- Hides an overhead door closer; people see its front, ends and underside, which must look bright and seamless with no fixings.
- Datums: the door's face, the middle of the cover's length, and mid-height of the mechanism.
- The mechanism reaches 40.5 mm from the door, 132.5 mm to one side of the middle and 129 mm to the other. A 67.8 mm long upright spindle sets its height.
- Its round barrel is 40 mm across and 255 mm long, centred 20.5 mm from the door. A 38 mm flange at each end brings the outer faces to 258 mm apart.
- A 20 mm hub rises through the top, 48 mm from the middle and 15.5 mm from the door. On doors of the other hand it is 48 mm to the other side.
- The cover goes on from the front with hub and arm already fitted. A rubber blank can shut an unused opening.
- Two upright posts tapped M4, 214 mm apart and 7.5 mm from the door, have end faces 34 mm above and below mid-height.
- Room: 300 x 85 x 50 mm. 50,000 a year.

A seamless bright shell points to one piece of deep-drawn DC01 steel, polished and chromed. A folded box would show its corners. At 50,000 a year the draw tools are worth paying for.

The sheet is 0.8 mm and the outside 270 x 70 x 42 mm. That leaves 0.7 mm in front of the mechanism and 1.7 mm at its longer end. Inside it is 68.4 mm high: the top wall rests on the posts, with 0.4 mm spare under them.

The front's two upright corners have a 10 mm radius, which still clears the rims of the 40 mm barrel by 0.3 mm. The other edges have 2.5 mm, since a drawn shell needs a radius everywhere.

Both notches are open at the rim, so the cover slides past the hub. They are 22 mm wide, 1 mm clear each side. One serves each hand of door. The two 4.5 mm screw holes are in the top wall, out of sight from below. Notches and holes are cut after drawing, so they don't distort.

The model, in FreeCAD:

```python
"""Cover, lying on its rim.

x = 0 is the middle of its length, z = 0 the door's face, and the top wall is at +y. y = 0 is the cover's own mid-height,
0.2 mm below the mechanism's.

The constants named _Y, and SPINDLE's y, run toward the door instead, along -z: BORE_Y and SPINDLE from the door's face,
SPINDLE_Y and POST_Y from the barrel's axis.
"""

import FreeCAD as App
import Part
from FreeCAD import Vector

COVER_L, COVER_H, COVER_D, COVER_T = 270, 70, 42, 0.8
COVER_CORNER_R, COVER_EDGE_R = 10, 2.5
COVER_X = -48  # middle of the cover, measured from the spindle
NOTCH_W = 22
COVER_HOLE_D = 4.5
POST_SPAN = 214
BORE_Y = -20.5
SPINDLE_Y = 5
POST_X = (COVER_X - POST_SPAN / 2, COVER_X + POST_SPAN / 2)
POST_Y = 13
SPINDLE = Vector(0, BORE_Y + SPINDLE_Y, 0)


def cover_form(inset):
    """The cover as a solid, face up, inset from its outside."""
    length, height, depth = COVER_L - 2 * inset, COVER_H - 2 * inset, COVER_D - inset
    form = Part.makeBox(length, height, depth, Vector(-length / 2, -height / 2, 0))
    corners = [
        e for e in form.Edges if abs(e.CenterOfMass.y) < 1e-4 and abs(e.CenterOfMass.z - depth) < 1e-4
    ]
    form = form.makeFillet(COVER_CORNER_R - inset, corners)
    edges = [
        e for e in form.Edges if abs(abs(e.CenterOfMass.y) - height / 2) < 1e-4 and e.CenterOfMass.z > 1e-4
    ]
    return form.makeFillet(COVER_EDGE_R - inset, edges)


def notch(x):
    """A round-ended notch through the top wall, open at the rim."""
    y, z, r = COVER_H / 2, -SPINDLE.y, NOTCH_W / 2
    a, b = Vector(x - r, y, 0), Vector(x - r, y, z)
    c, d = Vector(x + r, y, z), Vector(x + r, y, 0)
    outline = Part.Wire([
        Part.LineSegment(a, b).toShape(),
        Part.Arc(b, Vector(x, y, z + r), c).toShape(),
        Part.LineSegment(c, d).toShape(),
        Part.LineSegment(d, a).toShape(),
    ])
    return Part.Face(outline).extrude(Vector(0, -2 * COVER_T, 0))


outside, inside = cover_form(0), cover_form(COVER_T)
openings = [notch(x) for x in (-COVER_X, COVER_X)]
openings += [
    Part.makeCylinder(
        COVER_HOLE_D / 2,
        2 * COVER_T,
        Vector(x - COVER_X, COVER_H / 2, -BORE_Y - POST_Y),
        Vector(0, -1, 0),
    )
    for x in POST_X
]
cover = outside.cut(inside).cut(openings)

result = cover
Part.show(result)
```
